The dust cap of a car-charging connector, about 40 g, must stay tied to the handle when it is pulled off. Measured from the nose's axis at the handle's front, x back and y up, the cap has an eye 2 mm thick with a 2.8 mm hole parallel to the nose, centred at (-35.5, -36.8) mm; at the other end the cable's boot has a groove 19 mm across and 3.4 wide, centred at (157, -80) on an axis that slopes 42° down toward the back, and its shoulders are 26 mm across. The handle's tail ends 12 mm before the groove's middle, in a rim 51 mm across on the same axis. The cap has to move 60 mm straight forward without being held back, and the tie should be able to turn round the boot; it lives outdoors and in car boots, and 20,000 are made a year.

The length comes from the cap's travel. With the cap 60 mm forward, its eye is about 250 mm from the near side of the boot's groove in a straight line, and about 260 mm as the strap runs, round the rim of the handle's tail. The strap is about 270 mm long, so it still has some slack.

One piece of TPU does three jobs. A ring with a 19 mm bore, 3 mm thick and 3.2 wide, sits in the groove with 0.2 mm of end play and can turn. To get there it must pass a 26 mm shoulder, a stretch of 26 / 19 = 1.37, or 37 %, which a rigid plastic would not survive. At the far end a stud with a 2.8 mm neck buttons into the eye. Its barb is 4.2 mm across and tapers to 2 mm, so it can be pushed in by hand.

The strap is an ellipse of 4.6 x 3 mm, thinner in the direction in which it has to bend. It is injection moulded in the curve in which it hangs. That curve lies in one plane, so the mould parts along the strap, and only the ring's bore needs a slide.

CAD program (CadQuery, mm):

```python
"""Tether. A strap with a ring round the tail boot, about z, and a barbed stud at its far end.

The origin lies on the boot's axis, 18.2 mm before the groove's middle: at (143.8, -68.3) as the brief measures.
z runs along the cable, away from the handle, and y upward, square to it; TETHER_RUN is given as the brief measures.
"""

import cadquery as cq

TETHER_Z = 38
TETHER_T, TETHER_W, EYE_Y, EYE_T, STUD_D = 3, 4.6, -36.8, 2, 2.8
EYE_Z = TETHER_Z - TETHER_T / 2 - EYE_T
KNEE_X = 68
BEND = 42
GRIP_L = 102
GRIP = cq.Location((KNEE_X, 0, 0), (0, 0, 1), -BEND)
NOSE = cq.Location((0, 0, 0), (0, 1, 0), -90)
TAIL = GRIP * cq.Location((GRIP_L, 0, 0), (0, 1, 0), 90)
TETHER_H = 18.2
TETHER_GROOVE = 9.5


def at(place, x, y):
    return (place * cq.Location((x, y, 0))).toTuple()[0]


TETHER_RUN = [(-38, -48), (-35.5, -63), (-26, -75.5), (-13, -80), (0, -78), (16, -67.5), (31, -54), (48, -43.5), (65, -44), (81, -55), (94, -75), (105, -93), (118, -104), (132, -104.5)]  # in the handle's plane


def turned(profile):
    """A body about z from (r, z) corners."""
    return cq.Workplane("XZ").polyline(profile).close().revolve(360, (0, 0, 0), (0, 1, 0))


handle, half, ring = TAIL.inverse, TETHER_T / 2, TETHER_GROOVE + TETHER_T
way = [at(handle, *p) for p in ((-TETHER_Z, EYE_Y + 2.5), (-TETHER_Z, EYE_Y - 4), *TETHER_RUN)]
start = cq.Vector(*way[1]) - cq.Vector(*way[0])
path = cq.Workplane("XY").spline(
    [*way, (0, -ring - 5, TETHER_H), (0, 1.5 - ring, TETHER_H)],
    tangents=[start, cq.Vector(0, 1, 0)],
)
strap = (
    cq.Workplane(cq.Plane(origin=way[0], xDir=(1, 0, 0), normal=start))
    .ellipse(TETHER_W / 2, half)
    .sweep(path)
)
loop = turned([(TETHER_GROOVE, TETHER_H - 1.6), (ring, TETHER_H - 1.6), (ring, TETHER_H + 1.6), (TETHER_GROOVE, TETHER_H + 1.6)])
stud = turned([(0, EYE_T + half), (STUD_D / 2, EYE_T + half), (STUD_D / 2, 0), (STUD_D / 2 + 0.7, 0), (1, -2), (0, -2)])
stud = cq.Workplane(obj=stud.val().moved(handle * NOSE * cq.Location((0, EYE_Y, EYE_Z))))

result = strap.union(loop).union(stud)
```
